Air collects at the crown of a steel suction pipe on a transformer's tap changer. A fitter must be able to let it out and shut the pipe again. This part is the vent's body.

- Pipe: 33.7 mm outside, 3.2 mm wall, mild steel, lying level, with a 12.2 mm hole in its crown. No air may stay trapped under the vent.
- Shut-off: an M6 set screw with a flat 4 mm point, worked from above.
- Cover: an M16 cap nut, threaded 19 mm deep, on a copper sealing ring of 16 x 22 x 1.5 mm.
- The cap is tightened with a spanner, and its torque must not load the joint with the pipe.
- Oil at 0.6 bar, up to 4.4 bar in a fault, and as hot as 105 °C. Outdoors.
- 300 a year.

Turned from 24 mm hexagon bar, the body keeps 16 mm of the hexagon in its middle. A second spanner holds it there while the cap is tightened, and its top face carries the 22 mm sealing ring. The height is for that spanner: an ordinary 24 mm one is about 10 mm thick, and above a weld 4 mm high it still finds 12 mm of hexagon. With a hexagon of only 6 mm, there would be 7.5 mm from the pipe's crown to the cap, less the weld. The spanner would catch the cap too, which is also 24 mm across flats, and the weld would take the torque. The steel is S235, like the pipe, because the two are welded together.

Below the hexagon a 12 mm spigot enters the pipe's hole. It is 3 mm long in a 3.2 mm wall, so it ends at the crown and does not dip into the air that it should draw off.

A 3 mm hole runs right through. From 16.5 mm above the pipe's crown it widens for the M6 thread, and the step is the valve seat: the screw's 4 mm point covers the hole with 0.5 mm to spare all round.

The M16 thread outside ends 32 mm up. The cap starts on its ring at 17.5 mm and has 19 mm of depth, so it seals on the ring before it can touch the body's end.

CAD program (OpenSCAD, mm):

```openscad
// Pipe bleeder.

$fn = 96;

BLEEDER_H = 32;
BLEEDER_HEX_H = 16;  // room for a spanner between the weld and the cap
VENT_SEAT_Z = 16.5;
BLEEDER_SPIGOT = 3;
eps = 0.01;

// A shaft from -foot up to BLEEDER_H, chamfered at both ends.
module stepped(foot, lead = 1) {
    rotate_extrude()
        polygon([
            [0, -foot],
            [12 / 2 - lead, -foot],
            [12 / 2, -foot + lead],
            [12 / 2, 0],
            [16 / 2, 0],
            [16 / 2, BLEEDER_H - lead],
            [16 / 2 - lead, BLEEDER_H],
            [0, BLEEDER_H]
        ]);
}

module hexagon(across, h) {
    cylinder(r = across / sqrt(3), h = h, $fn = 6);
}

// The point of an M6 vent screw shuts its bore, under an M16 cap.
module bleeder_body(foot) {
    difference() {
        union() {
            stepped(foot);
            hexagon(24, BLEEDER_HEX_H);
        }
        translate([0, 0, -foot - eps])
            cylinder(d = 3, h = foot + BLEEDER_H + 2 * eps);
        translate([0, 0, VENT_SEAT_Z])
            cylinder(d = 6, h = BLEEDER_H - VENT_SEAT_Z + eps);
    }
}

// welded to the suction pipe; its spigot ends at the pipe's crown, where the air gathers
bleeder_body(BLEEDER_SPIGOT);
```
